A robot's welding torch needs a body that holds its live parts off the earthed arm, at up to 80 V, near the arc's heat and spatter. Counting from the earthed holder's front face, the live clamp is 30 mm across and lies at 10 to 56 mm. Two M4 screws fix it radially at 15 mm, at 90° and 180°; two M4 screws tighten it at 16.5 and 45 mm, entering from 225°, 10.5 mm off the axis toward 315°. The holder has a 34 mm recess, 4 mm deep, a 3 mm pin 21 mm out at 24°, and four 4.5 mm holes on a 42 mm circle at 45°, 135°, 225° and 315° for earthed M4 screws from the front. From the clamp a live neck in a 16 mm insulating sleeve leads forward, from 61 mm on in an 18 mm steel jacket. 1,500 a year.

The body is both structure and insulator, so it is glass-filled PPS, which stays stiff when hot. Its wall is up to 14 mm thick; moulded, that would sink and hold voids, so it is turned from bar and drilled.

A 34 mm spigot centres it on the holder, and a reamed hole takes the pin. The 30 mm bore receives the clamp from behind and ends at 56 mm. Then a 16.5 mm neck, 5 mm long, keeps the 18 mm jacket from touching the clamp, and an 18.3 mm bore guides the jacket to the front.

The base is 58 mm across, and at the foremost clamp screw the body still measures about 42 mm, so the live screws can lie deep. Each has its own 8 mm hole, which can be plugged. The clamp screws' ways run midway between two earthed screws and keep 10.5 − 8 = 2.5 mm of plastic to either. Toward the front the body tapers to 33 mm, for access to the work.

The model, in CadQuery:

```python
"""Torch body."""

import math
import cadquery as cq

SLIP = 0.04  # play of a pilot, taken off the shaft
LEAD = 0.5  # lead-in chamfer
DOWEL_PLAY = 0.03
DRILL_POINT = 140
CLEAR = 4.5  # clearance hole of an M4 screw


def polar(r, angle):
    return r * math.cos(math.radians(angle)), r * math.sin(math.radians(angle))


HOLDER_END, NECK_FROM = 214, 244
SLEEVE_D = 16
JACKET_D = 18
JACKET_FROM = 31
TORCH_TURN = 45
TORCH_BOLTS = [polar(21, 45 + 90 * k) for k in range(4)]
TORCH_PIN = polar(21, 24)
BODY_PILOT = 34
CLAMP_D = 30
CLAMP_FROM = 10
CLAMP_LONG = 46
CLAMP_BOLTS = [(10.5, 6.5), (10.5, 35)]  # the tightening screws: off the axis, and from the clamp's rear end
STAY_Z = 5
STAY_ANGLES = (90, 180)
PLUG_D = 8

pilot_d = BODY_PILOT - SLIP
neck_d = SLEEVE_D + 0.5
jacket_d = JACKET_D + 0.3
clamp_end = CLAMP_FROM + CLAMP_LONG
jacket_z = NECK_FROM + JACKET_FROM - HOLDER_END
step_lead = 0.35  # the step to the jacket is too narrow for a full lead-in

# The turned section, as points (diameter, z)
TORCH_BODY = [
    (pilot_d - 2 * LEAD, -3),
    (pilot_d, -3 + LEAD),
    (pilot_d, 0),
    (58 - 2 * LEAD, 0),
    (58, LEAD),
    (58, 21),
    (48, 25),
    (46, 34),
    (33, 68),
    (33, 82 - LEAD),
    (33 - 2 * LEAD, 82),
    (jacket_d + 2 * LEAD, 82),
    (jacket_d, 82 - LEAD),
    (jacket_d, jacket_z),
    (neck_d + 2 * step_lead, jacket_z),
    (neck_d, jacket_z - step_lead),
    (neck_d, clamp_end + LEAD),
    (neck_d + 2 * LEAD, clamp_end),
    (CLAMP_D, clamp_end),
    (CLAMP_D, -3 + LEAD),
    (CLAMP_D + 2 * LEAD, -3),
]
body = (
    cq.Workplane("XZ")
    .polyline([(d / 2, z) for d, z in TORCH_BODY])
    .close()
    .revolve(360, (0, 0), (0, 1))
)

# screw seats and screw holes
body = body.cut(cq.Workplane("XY", origin=(0, 0, 9)).pushPoints(TORCH_BOLTS).circle(4).extrude(60))
body = body.cut(cq.Workplane("XY").pushPoints(TORCH_BOLTS).circle(CLEAR / 2).extrude(10))

# stay screws, with room for a plug
stay_plane = cq.Workplane("YZ", origin=(18, 0, CLAMP_FROM + STAY_Z))
stay_hole = stay_plane.circle(PLUG_D / 2).extrude(12).union(stay_plane.circle(CLEAR / 2).extrude(-4))
for angle in STAY_ANGLES:
    body = body.cut(stay_hole.rotate((0, 0, 0), (0, 0, 1), angle))

# the reamed hole that slips over a dowel
ream_r = (3 + DOWEL_PLAY) / 2
drill_r = 2.8 / 2
drill_tip = 7 + drill_r / math.tan(math.radians(DRILL_POINT / 2))
dowel_hole = (
    cq.Workplane("XZ")
    .polyline([(0, -0.5), (ream_r, -0.5), (ream_r, 6), (drill_r, 6), (drill_r, 7), (0, drill_tip)])
    .close()
    .revolve(360, (0, 0), (0, 1))
    .translate((*TORCH_PIN, 0))
)
body = body.cut(dowel_hole)

# ways to the clamp screws
clamp_ways = (
    cq.Workplane("XZ", origin=(0, -4, CLAMP_FROM))
    .pushPoints(CLAMP_BOLTS)
    .circle(PLUG_D / 2)
    .extrude(26)
    .rotate((0, 0, 0), (0, 0, 1), -TORCH_TURN)
)
result = body.cut(clamp_ways)
```
